- Gives thread, from inside a closed side beam, to the screws that hold one edge of a robot's deck.
- Datum: the beam's front end, at its inner top face. The beam is 561 mm long, of 100 × 150 mm S355 tube with 4 mm walls and 4 mm inside corner radii.
- Five M8 screws come down through deck and wall at 16, 136, 256, 376 and 496 mm. Their row lies 12 mm from the beam's inner side face.
- Apart from holes of up to 32 mm in its sides, the beam can be reached only from its two open ends, which are closed later by welded plates.
- Room: 35 mm below the top wall. Another row of screws lies 68 mm further in.
- Each screw is tightened to 10 kN.
- Outdoor use; damp can get into the beam.
- 60 a year.

The 4 mm wall is thin for tapping: it holds only three turns of an M8 thread. At 10 kN, they would see 10,000 / (π × 8 × 4 × 0.75) = 133 MPa of shear. The beam's S355 yields at 355 / √3 = 205 MPa, which leaves a margin of 1.5. An 8 mm strip gives one diameter of thread, the usual depth in steel, and halves the stress to 66 MPa. Even in S235, which yields at 136 MPa, the margin is then 2.

Loose nuts could not be held in the middle of a closed beam. One strip carries all five threads and is welded only where a torch reaches, at its two ends. It is 551 mm long, so 5 mm is left for the weld at each end. The screws themselves pull the middle up against the wall.

A width of 16 mm, centred on the screw row, ends 4 mm from the side wall, just where the corner radius begins, so the strip lies flat. Flat bar comes in this section, so the work is one saw cut and five tapped holes in a jig. S235 welds readily to the beam. Paint doesn't reach the strip once the beam is closed, so cavity wax is sprayed in through the holes in the beam's side when the deck's screws are in.

CAD program (build123d, mm):

```python
"""Deck strip.

y runs rearward from the robot's front axle, so the beam's front end lies at y = 72.
x = 0 is the row of screws; z = 0 is the strip's top face, which meets the beam's top wall.
"""

from build123d import *

BEAM_Y = (72, 633)
NUT_STRIP_W, NUT_STRIP_T, WELD_ROOM = 16, 8, 5  # tapped strips inside the beams
DECK_SCREW_Y = [88 + 120 * k for k in range(5)]
BELOW = (Align.CENTER, Align.CENTER, Align.MAX)


def drill(places, d, depth):
    """Holes that go down from each place."""
    with Locations(*places):
        Cylinder(d / 2, depth, align=BELOW, mode=Mode.SUBTRACT)


def on_top(points, z):
    return [Pos(x, y, z) for x, y in points]


screws = DECK_SCREW_Y

with BuildPart() as strip:
    with Locations((0, sum(BEAM_Y) / 2)):
        Box(NUT_STRIP_W, BEAM_Y[1] - BEAM_Y[0] - 2 * WELD_ROOM, NUT_STRIP_T, align=BELOW)
    drill(on_top([(0, y) for y in screws], 0), 8, NUT_STRIP_T)

result = strip.part
```
